Between the console and the arm of a massage cart, the top of the body must be closed by a removable white cover, 100 a year. Heights are from the floor and x runs forward from the cart's middle. The surface has to run on from its neighbours: the crest is at 928 mm from x = -300 to -60 and falls to 912 mm at x = 34. The console hood ends at x = -150 and the side shells at y = ±115. In front stands the arm well, with a flat back at x = 45 and a round wall of 202 mm radius about x = 200. Two steel plates with outer faces at y = ±100 offer M4 threads at x = -110 and -60, 862 mm up. It is wiped with cleaner and must bear a hand leaning on it.

The cover is curved both ways, has fixings underneath and is under 200 mm long, so I sinter it from PA12 and paint it. That allows tabs and ribs in one piece, which a formed sheet would need bonded on.

The skin is 3 mm. It stops 0.5 mm short of the seam planes at the side shells and 1 mm from the hood. Its front edge is cut to an arc that follows the round wall of the well with a 0.5 mm gap.

On each side a 5 mm tab hangs down outside the steel plate, with two 4.5 mm holes for the M4 screws. The screws go in from the side, so none shows on top, and they are covered once the side shells are on. Three ribs, each 3 mm thick, cross the underside at x = -110, -60 and -20 and stiffen the span between the plates against a leaning hand.

From the front end of each tab, at x = -50, a 5 mm web runs on under the skin to the front edge, with its lower edge at 895 mm. The front rib ends in these two webs. Without them it hangs free, 19 mm above the plates, and 200 N at x = 0 near one side bends about half the skin: 200 x 50 / (115 x 3² / 6) = 58 MPa if it is taken as flat, against some 48 MPa for sintered PA12. About 30 mm deep at the tab, the web brings this down to 200 x 50 / (5 x 30² / 6) = 13 MPa.

The model, in CadQuery:

```python
"""Top cover."""

import math
import cadquery as cq

BASE_X = 200
SHEET_WALL = 3
SEAM_Y = 115
GAP = 0.5
CART_ROWS = [(128, -224, 272, -170, 170, 2.8, 2.8), (188, -224, 284, -172, 172, 2.8, 2.8), (262, -224, 301, -174, 174, 2.8, 2.8), (440, -224, 301, -174, 174, 2.8, 2.8),
             (615, -224, 301, -174, 174, 2.8, 2.8), (660, -233, 299, -173, 173, 2.9, 2.9), (700, -253, 294, -171, 171, 3, 3), (730, -286, 283, -169, 169, 3.2, 3.3),
             (753, -338, 268, -167, 167, 3.4, 3.7), (774, -363, 250, -165, 165, 3.6, 4.2), (818, -378, 196, -162, 162, 3.8, 5.5), (858, -378, 133, -158, 158, 4, 7),
             (888, -370, 80, -153, 153, 4, 6.5), (912, -355, 34, -140, 140, 4, 4.5), (924, -336, -12, -120, 120, 4, 4), (928, -300, -60, -84, 84, 4, 4)]  # with a fullness for the rear half and one for the front
CONSOLE_Y = 100
HOOD_SEAM = [(-420, 756), (-252, 756), (-288, 836), (-150, 906), (-150, 970), (-420, 970)]  # x, z
TOP_SCREWS = ((-110, 862), (-60, 862))
TAB_THICK = 5
TOP_RIBS = ((-110, 900), (-60, 900), (-20, 895))  # x, lower edge
TOP_WEB_Z = 895  # lower edge of the web that runs on from each tab
WELL_X = 45
WELL_DRAFT = 0.6
WELL_FILLET = 2
SWING_ROOM = [(152, 850), (189, 862), (199, 882)]  # radius about the base axis, height: the dish in which the shoulder swings
CLEAR = {2: 2.4, 2.5: 2.9, 3: 3.4, 4: 4.5, 5: 5.5, 6: 6.6, 8: 9, 10: 11}


def oval_point(outline, angle):
    (x0, x1, y0, y1, *fullness), c, s = outline, math.cos(math.radians(angle)), math.sin(math.radians(angle))
    n = fullness[-1] if c > 0 else fullness[0]
    r = (abs(c) ** n + abs(s) ** n) ** (-1 / n)
    return (x0 + x1) / 2 + (x1 - x0) / 2 * r * c, (y0 + y1) / 2 + (y1 - y0) / 2 * r * s


def faired(rows, count):
    """Rows at even steps, on curves that pass through the given ones and never overshoot them."""
    steps = [max(abs(v - u) for u, v in zip(a, b)) ** 0.7 for a, b in zip(rows, rows[1:])]
    rates = [[(v - u) / h for u, v in zip(a, b)] for a, b, h in zip(rows, rows[1:], steps)]
    slopes = [rates[0], *([2 * p * q / (p + q) if p * q > 0 else 0 for p, q in zip(a, b)] for a, b in zip(rates, rates[1:])), rates[-1]]
    out = []
    for i in range(count):
        s, k = i * sum(steps) / (count - 1), 0
        while k < len(steps) - 1 and s > steps[k]:
            s, k = s - steps[k], k + 1
        t, h = s / steps[k], steps[k]
        out.append([(1 + 2 * t) * (1 - t) ** 2 * a + t * (1 - t) ** 2 * h * p + t * t * (3 - 2 * t) * b + t * t * (t - 1) * h * q
                    for a, b, p, q in zip(rows[k], rows[k + 1], slopes[k], slopes[k + 1])])
    return out


def ovals(rows, count, points):
    return [[cq.Vector(*oval_point(row[1:], 360 * k / points), row[0]) for k in range(points)] for row in faired(rows, count)]


def inset(loops, wall):
    """The same loops, one wall further in, square to the surface; the first and last stay flat."""
    out = []
    for i, loop in enumerate(loops):
        below, above = loops[max(i - 1, 0)], loops[min(i + 1, len(loops) - 1)]
        moved = [p - (loop[(k + 1) % len(loop)] - loop[k - 1]).cross(above[k] - below[k]).normalized() * wall for k, p in enumerate(loop)]
        level = sum(p.z for p in moved) / len(moved)
        out.append([cq.Vector(p.x, p.y, level) for p in moved] if i in (0, len(loops) - 1) else moved)
    return out


def lofted(loops, wall=0):
    wires = [cq.Wire.assembleEdges([cq.Edge.makeSpline(loop, periodic=True, parameters=list(range(len(loop) + 1)))])
             for loop in (inset(loops, wall) if wall else loops)]
    return cq.Workplane(obj=cq.Solid.makeLoft(wires))


def cart_skin(wall=0):
    return lofted(ovals(CART_ROWS, 40, 40), wall)


def swing_room(wall=0):
    (r0, z0), (r1, z1), (r2, z2) = SWING_ROOM
    points = [(0, z0 - wall), (r0, z0 - wall), (r1 + wall, z1 - wall), (r2 + wall, z2),
              (r2 + wall + (1000 - z2) * math.tan(math.radians(WELL_DRAFT)), 1000), (0, 1000)]
    dish = (
        cq.Sketch()
        .polygon([*points, points[0]])
        .vertices(cq.selectors.BoxSelector((1, 0, -1), (r2 + wall + 1, z2 + 1, 1)))
        .fillet(WELL_FILLET + wall)
    )
    return cq.Workplane("XZ", origin=(BASE_X, 0, 0)).placeSketch(dish).revolve(360, (0, 0, 0), (0, 1, 0))


(x0, z), (x1, _) = TOP_SCREWS
# each tab runs on as a web under the skin; the well's round wall trims it at the front edge
tab_outline = [(x0 - 10, z - 10), (x1 + 10, z - 10), (x1 + 10, TOP_WEB_Z), (WELL_X, TOP_WEB_Z), (WELL_X, 1000), (x0 - 10, 1000)]
inside = cart_skin(SHEET_WALL)
for y in (-CONSOLE_Y, CONSOLE_Y + TAB_THICK):
    inside = inside.cut(cq.Workplane("XZ", origin=(0, y, 0)).polyline(tab_outline).close().extrude(TAB_THICK))
for x, low in TOP_RIBS:
    rib = cq.Workplane("XY").box(SHEET_WALL, 2 * (CONSOLE_Y + 1), 1000 - low, centered=(True, True, False))
    inside = inside.cut(rib.translate((x, 0, low)))

rear = HOOD_SEAM[3][0] + 2 * GAP
bounds = (
    cq.Workplane("XY")
    .box(WELL_X - GAP - rear, 2 * (SEAM_Y - GAP), 200, centered=(False, True, False))
    .translate((rear, 0, 800))
)
screw_holes = cq.Workplane("XZ").pushPoints(TOP_SCREWS).circle(CLEAR[4] / 2).extrude(SEAM_Y, both=True)

result = (
    cart_skin()
    .intersect(bounds)
    .cut(inside)
    .cut(swing_room(SHEET_WALL + GAP))
    .cut(screw_holes)
)
```
